The low steel stand under our 1,200 kg ironworker needs a member that stiffens it lengthwise. Count x from the slide's middle, y from the stand's centre line and z from the floor.

- Feet: tops at z 25.4, from x −724 to −564 and from 178 to 338.
- Legs: inner faces at x −694.6 and 304.
- Deck: underside at z 191.25, from x −325 to the right leg. No leg stands under its left end.
- Motor plate: falls from the deck's left end to the left leg at 20°. Its underside meets that leg at z 64.3. Bolt heads 24 across move along it in rows at y −30 and 110.

Cutting forces close inside the frame above, so the stand carries weight only. As the worst case, put all of it at the middle between the legs. The machine works indoors among scale and grinding dust. We build 200 a year.

The deck's left end has no leg, so something must carry it across to the left foot. One upright plate on the centre line does this. It fills the opening between feet, legs, motor plate and deck, but for a small wedge at the deck's left end, and is welded to each of them.

It is plasma cut from 12.7 mm S235. Under the deck it is 166 mm high. All the weight at mid-span gives 11,800 N × 999 / 4 = 2.9 kN m, and 2.9 kN m over 12.7 × 166² / 6 is about 50 N/mm², without counting the deck's help. Mild steel bears that easily.

The upper edge follows the motor plate at 20° and turns level at x −346, where the slope reaches the height of the deck's underside. The deck begins only at x −325, so a wedge 21 mm long and up to 7.6 mm high stays open under the motor plate there, and the weld skips it. On the centre line the plate stays 11.6 mm clear of the nearer row of bolt heads. Between the feet its lower edge hangs 25.4 mm over the floor.

The part in OpenSCAD (millimetres):

```openscad
// Base web, drawn lying: x is the brief's x, y the height over the floor, z the thickness.
// Stood up, the middle of its thickness lies on the stand's centre line.

$fn = 96;

T13 = 12.7;
T16 = 15.88;
T25 = 25.4;
T32 = 31.75;
DECK_Z = 223;
UNDER_DECK = DECK_Z - T32;
RIGHT_LEG_X = 304;
SLOPE = 20;
SLOPE_START = [-720, 72];  // the motor plate's top face

// Height of the motor plate's underside.
function under_slope(x) =
    SLOPE_START[1] + (x - SLOPE_START[0]) * tan(SLOPE) - T16 / cos(SLOPE);

// The room between feet, legs, motor plate and deck.
module base_opening() {
    left = SLOPE_START[0] + T25;
    right = RIGHT_LEG_X;
    knee = left + (UNDER_DECK - under_slope(left)) / tan(SLOPE);
    polygon([
        [left, T25],
        [right, T25],
        [right, UNDER_DECK],
        [knee, UNDER_DECK],
        [left, under_slope(left)]
    ]);
}

linear_extrude(height = T13)
    base_opening();
```
